This cover hides the inner front wall of a bench gas instrument and pulls off forwards. In mm, x runs back, y left, z up from the case's front right corner at bench level.

- The wall's front face is x 1.5. Two 6.3 mm quarter-turn studs at y/z 134/126.3 and 134/353.6 clamp 3 mm in all, half of it wall.
- A door ends at y 81.5. The left side panel starts at x 12.8, outer face y 229. Base top is z 9.5.
- The deck's top is z 387.5, its front edge x 3.5. The top cover starts at z 389.
- Union hexagons, flats level, stand on the wall: 7.9 across flats at 201.5/373.5 and 201.5/354.5, 11.1 at 201.5/323. Users tighten tube nuts on them, and they must not spin.
- Gauge rims, 47 mm: 194/231 and 194/161.
- A tilting display, 125 × 58, at 156.5/59.5, with a 15 × 3 tab below.

Ethanol wiping. 500 a year.

Half of the studs' 3 mm grip is left for this cover, so it is 1.5 mm sheet. I punch and bend it from DC01 steel and powder coat it against wiping.

A 12 mm lip along the top lies on the deck, so the panel hangs there while the studs are turned. There is no flange at the bottom, and the edge stays 0.5 mm above the base. A second 12 mm lip turns back round the left corner and stops 0.8 mm short of the side panel. The same gap separates the panel from the door.

The union holes are hexagons, 0.7 mm larger than the unions across flats. The small union measures 9.1 mm across corners in an 8.6 mm hole, so it turns a little and then jams. The panel thus holds it against the user's spanner.

The gauge rims sit in 48 mm holes, with 0.5 mm all round. The display window is 127 × 62 mm, with a 17 mm wide notch below for the tab. The stud holes are 6.6 mm.

The part in OpenSCAD (millimetres):

```openscad
// Front panel.

$fn = 96;
eps = 0.01;

WIDTH = 229;
T = 1.5;  // sheet
BEND = 1.5;  // its inner bend radius
CORNER = T + BEND;
LIP = 12;
FOOT_H = 8;
WAIST = 389;  // the top cover begins at the waist
SEAM = 81.5;  // the trap door ends at the seam
GAP = 0.8;
FLOOR = FOOT_H + T;
STUD_ZS = [126.3, 353.6];
STUD_D = 6.3;
FRONT_STUDS = [for (z = STUD_ZS) [134, z]];  // places on the panel are [y, z]
UNION_Y = 201.5;
SMALL_AF = 7.9;
LARGE_AF = 11.1;
VENT_UNION = [UNION_Y, 373.5];
PURGE_UNION = [UNION_Y, 354.5];
DRAIN_UNION = [UNION_Y, 323];
GAUGE_D = 47;
GAUGES = [for (z = [231, 161]) [194, z]];
BEZEL_Y = 156.5;
BEZEL_Z = 59.5;
BEZEL_W = 125;
BEZEL_H = 58;
TAB_W = 15;
TAB_T = 3;

SIDE = SEAM + GAP;
BOTTOM = FLOOR + 0.5;

// Places children on the front face, with their z axis into the panel.
module at(place) {
    translate([-eps, place[0], place[1]]) rotate([90, 0, 90]) children();
}

module holes(places, d) {
    for (place = places)
        at(place) cylinder(d = d, h = T + 2 * eps);
}

module hexagon(af) {
    cylinder(r = af / 2 / cos(30), h = T + 2 * eps, $fn = 6);
}

// Section of a bend and its leg, which ends at length; the outer corner is at the origin.
module fold(length) {
    intersection() {
        translate([CORNER, -CORNER]) difference() {
            circle(CORNER);
            circle(BEND);
        }
        translate([0, -CORNER]) square(CORNER);
    }
    translate([CORNER, -T]) square([length - CORNER, T]);
    // root, inside the flat sheet
    translate([0, -CORNER - T]) square(T);
}

module tray() {
    translate([0, SIDE, BOTTOM])
        cube([T, WIDTH - CORNER - SIDE, WAIST - CORNER - BOTTOM]);
    // top flange
    translate([0, WIDTH - CORNER, WAIST]) rotate([90, 0, 0])
        linear_extrude(WIDTH - CORNER - SIDE) fold(LIP);
    // left flange
    translate([0, WIDTH, BOTTOM])
        linear_extrude(WAIST - CORNER - BOTTOM) fold(LIP);
}

module display_window() {
    low = BEZEL_Z - BEZEL_H / 2;
    translate([-eps, BEZEL_Y - BEZEL_W / 2 - 1, low - 1])
        cube([CORNER + eps, BEZEL_W + 2, BEZEL_H + 4]);
    translate([-eps, BEZEL_Y - TAB_W / 2 - 1, low - TAB_T - T])
        cube([CORNER + eps, TAB_W + 2, TAB_T + T]);
}

difference() {
    tray();
    at(VENT_UNION) hexagon(SMALL_AF + 0.7);
    at(PURGE_UNION) hexagon(SMALL_AF + 0.7);
    at(DRAIN_UNION) hexagon(LARGE_AF + 0.7);
    holes(GAUGES, GAUGE_D + 1);
    holes(FRONT_STUDS, STUD_D + 0.3);
    display_window();
}
```
